Two legs of a folding chair stand parallel, 25 mm in diameter and 424 mm apart between axes. They are S355 steel tubes with a 1.2 mm wall. The part wanted ties them together low down, square to both, and holds them so firmly that the pair acts as one frame. People rest a foot on it: allow 500 N downward at mid-length. The frame is used outdoors. Each chair has two such ties, so 400,000 a year are needed.

Between the legs' faces the span is 399 mm. With the ends welded to the legs, 500 N in the middle gives 500 x 399 / 8 = 25 Nm. A 16 x 1.2 mm steel tube has a modulus of 192 mm³ and sees 130 MPa. If the ends turned freely it would be 260, still below the 355 of S355.

The ends are coped to a 12.5 mm radius so that they wrap the legs and leave little gap for the MIG weld. Stock is sawn to 406 mm, which leaves enough for the tips of the copes. Hole saws cut both ends in one clamping, so the two copes line up.

Welding closes the tube, so it needs a vent. A 3 mm hole goes in the underside, where rain does not run in, 100 mm off the middle. That is a quarter of the span from the leg, where bending from a central load passes through zero.

The model, in CadQuery:

```python
"""Cross tube."""

import cadquery as cq

LEG_D = 25
LEG_X = 212  # middle of the chair to the axis of a leg
CROSS_D, CROSS_WALL, CROSS_L = 16, 1.2, 406
VENT_D, VENT_X = 3, 100  # under each cross tube, where a foot on the rung bends it least

tube = (
    cq.Workplane("YZ")
    .circle(CROSS_D / 2)
    .circle(CROSS_D / 2 - CROSS_WALL)
    .extrude(CROSS_L / 2, both=True)
)

# coped to the legs
legs = (
    cq.Workplane("XY")
    .rarray(2 * LEG_X, 1, 2, 1)
    .circle(LEG_D / 2)
    .extrude(CROSS_D, both=True)
)
vent = (
    cq.Workplane("XY", origin=(VENT_X, 0, -CROSS_D / 2))
    .circle(VENT_D / 2)
    .extrude(CROSS_D / 2, both=True)
)

result = tube.cut(legs).cut(vent)
```
